- Holds a round cover glass in a metal bezel, and keeps dust and damp wiping cloths' moisture out.
- Datum: the screen's centre, and the bezel's front face.
- Bezel: seat 150.6 mm across and 1.8 mm deep, with a ledge that runs in to 144 mm.
- Glass: 150 mm across, 1.1 mm thick. Its front should lie 0 to 0.4 mm below the bezel's face.
- A display 137 mm across is bonded behind the glass and passes through the ledge.
- Finger presses of 5 N; glass and display weigh about 130 g.
- The metal and the glass expand differently with temperature.
- 3,000 a year.

Glass on a hard metal ledge needs something soft between, and that layer may as well be the fixing. I use double-sided foam tape, cut as one closed ring, so there is no joint for moisture to enter. It also gives a little when glass and metal expand differently.

The seat is 1.8 mm deep and the glass 1.1 mm thick. Tape of 0.5 mm puts the glass 0.2 mm below the face, where the metal takes the knocks.

The outside is 150 mm, like the glass. The inside is 138 mm, which clears the display by 0.5 mm all round. The bond to the ledge is 3 mm wide, about 1,385 mm², against a weight of 1.3 N. A steel-rule die cuts it from sheet.

The part in build123d (millimetres):

```python
"""Glass tape. z = 0 is the bezel's ledge, 1.8 mm behind its front face, and z runs out toward the glass."""

from math import radians, tan
from build123d import *

GLASS_D = 150
TAPE_ID, TAPE_T = 138, 0.5
LOW = (Align.CENTER, Align.CENTER, Align.MIN)


def slope(angle):
    return tan(radians(angle))


def rod(d, start, end, places=((0, 0),), mode=Mode.ADD, draft=0):
    """Round bosses or holes along z in the part being built: d across at start, widening by the draft toward end."""
    wide = d + 2 * abs(end - start) * slope(draft)
    with Locations(*[(x, y, min(start, end)) for x, y in places]):
        if draft:
            Cone(*[v / 2 for v in ((d, wide) if end > start else (wide, d))], abs(end - start), align=LOW, mode=mode)
        else:
            Cylinder(d / 2, abs(end - start), align=LOW, mode=mode)


def hole(d, start, end, places=((0, 0),), draft=0):
    rod(d, start, end, places, Mode.SUBTRACT, draft)


with BuildPart() as tape:
    rod(GLASS_D, 0, TAPE_T)
    hole(TAPE_ID, 0, TAPE_T)

result = tape.part
```
